- Closes the well over a floor anchor in a robot's steel floor plate, flush with the top, so that cutting dust and slag stay out.
- Datum: top of the steel post under the deck. The post has a 38 mm well, 40 mm deep. The deck above it is 20 mm thick with a 41 mm hole on the same axis.
- The lowest 28 mm of the well must stay free for the anchor's stud and nut.
- People step on it: 1 kN straight down.
- It must stay put in use, yet come out from above when the plate is moved, with nothing to grip at the edge.
- 800 a year.

The plug has to grip, carry a foot and still come out. Acetal is springy enough to press into a steel well and turns cleanly from rod.

The head is 40 mm in diameter and 20 mm high, so it fills the deck's hole with 0.5 mm all round and ends flush. Its underside rests on the post's rim between 38 and 40 mm, an area of 122 mm². A 1 kN step puts about 8 N/mm² on it.

Below, the spigot goes 8 mm into the well and leaves 32 mm for the anchor. Only its lowest 3.5 mm is turned to 38.2 mm in diameter; above that it is necked to 37 mm. The end is chamfered 1 mm to start it, which leaves a band 2.5 mm high that grips. A full-length press fit would be nearly three times as hard to pull.

A blind M6 thread in the top is there to draw it by. A hand alone won't do: the 0.2 mm of squeeze presses the band with about 23 N/mm² (acetal at 2800 N/mm²) over 298 mm², and at a friction of 0.2 that holds about 1.4 kN when new. An M6 threaded rod draws it, with a nut turned down on a bar that lies across the hole on two 10 mm blocks. Being blind, it lets no dust through.

CAD program (build123d, mm):

```python
"""Anchor plug."""

import math
from collections import namedtuple
from build123d import *

Bolts = namedtuple("Bolts", "size length grip points")  # grip: from the joint face to under the head
CENTRE = ((0, 0),)


def on_z(z, way=1, at=(0, 0)):
    return Plane((*at, z), x_dir=(1, 0, 0), z_dir=(0, 0, way))


PITCH = {3: 0.5, 4: 0.7, 5: 0.8, 6: 1, 8: 1.25, 10: 1.5, 12: 1.75, 16: 2}
DECK_T = 20
ANCHOR_HOLE = 41
ANCHOR_WELL = 38
ANCHOR_PLUG_IN = 8
ANCHOR_PLUG_OVER = 0.2
ANCHOR_PULL = Bolts(6, 10, 0, CENTRE)  # a screw in this thread draws the plug


def half_section(profile):
    """The half section of a round piece from its corners (diameter, z) or (diameter, z, chamfer)."""
    with BuildSketch(Plane.XZ) as sketch:
        Polygon(*chamfered(profile), align=None)
    return sketch.sketch.faces()[0]


def chamfered(profile):
    """The corners of a profile as (radius, z), with its chamfers cut."""
    spots, out = [Vector(p[0] / 2, p[1]) for p in profile], []
    for k, (corner, p) in enumerate(zip(profile, spots)):
        sides = [p + (q - p).normalized() * corner[2] for q in (spots[k - 1], spots[(k + 1) % len(spots)])] if len(corner) > 2 else [p]
        out += [(q.X, q.Y) for q in sides]
    return out


def rounds(plane, profile, points=CENTRE, mode=Mode.ADD):
    """Adds or cuts a round shape at each point of a plane."""
    shape = Solid.revolve(half_section(profile), 360, Axis.Z)
    add([plane.location * Pos(*p) * shape for p in points], mode=mode)


def thread_depth(bolts):
    return math.ceil(2 * (bolts.length - bolts.grip + 1.5 * PITCH[bolts.size])) / 2


def tap(plane, bolts):
    """Blind tapped holes under a joint face, drilled two pitches deeper than the thread."""
    d, core, depth = bolts.size, round(bolts.size - PITCH[bolts.size], 1), thread_depth(bolts)
    deep = depth + 2 * PITCH[d]
    rounds(plane, [(0, 0), (d, 0), (d, -depth), (core, -depth), (core, -deep), (0, -deep - 0.182 * core)], bolts.points, Mode.SUBTRACT)


def groove(d, z0, z1):
    revolve(half_section([(d, z0), (d + 12, z0), (d + 12, z1), (d, z1)]), Axis.Z, mode=Mode.SUBTRACT)


ANCHOR_PLUG = [(0, -ANCHOR_PLUG_IN), (ANCHOR_WELL + ANCHOR_PLUG_OVER, -ANCHOR_PLUG_IN, 1), (ANCHOR_WELL + ANCHOR_PLUG_OVER, 0), (ANCHOR_HOLE - 1, 0), (ANCHOR_HOLE - 1, DECK_T, 0.5), (0, DECK_T)]
ANCHOR_PLUG_NECK = (ANCHOR_WELL - 1, 3.5 - ANCHOR_PLUG_IN, 0)  # leaves a ring that grips

with BuildPart() as plug:
    revolve(half_section(ANCHOR_PLUG), Axis.Z)
    groove(*ANCHOR_PLUG_NECK)
    tap(on_z(DECK_T), ANCHOR_PULL)

result = plug.part
```
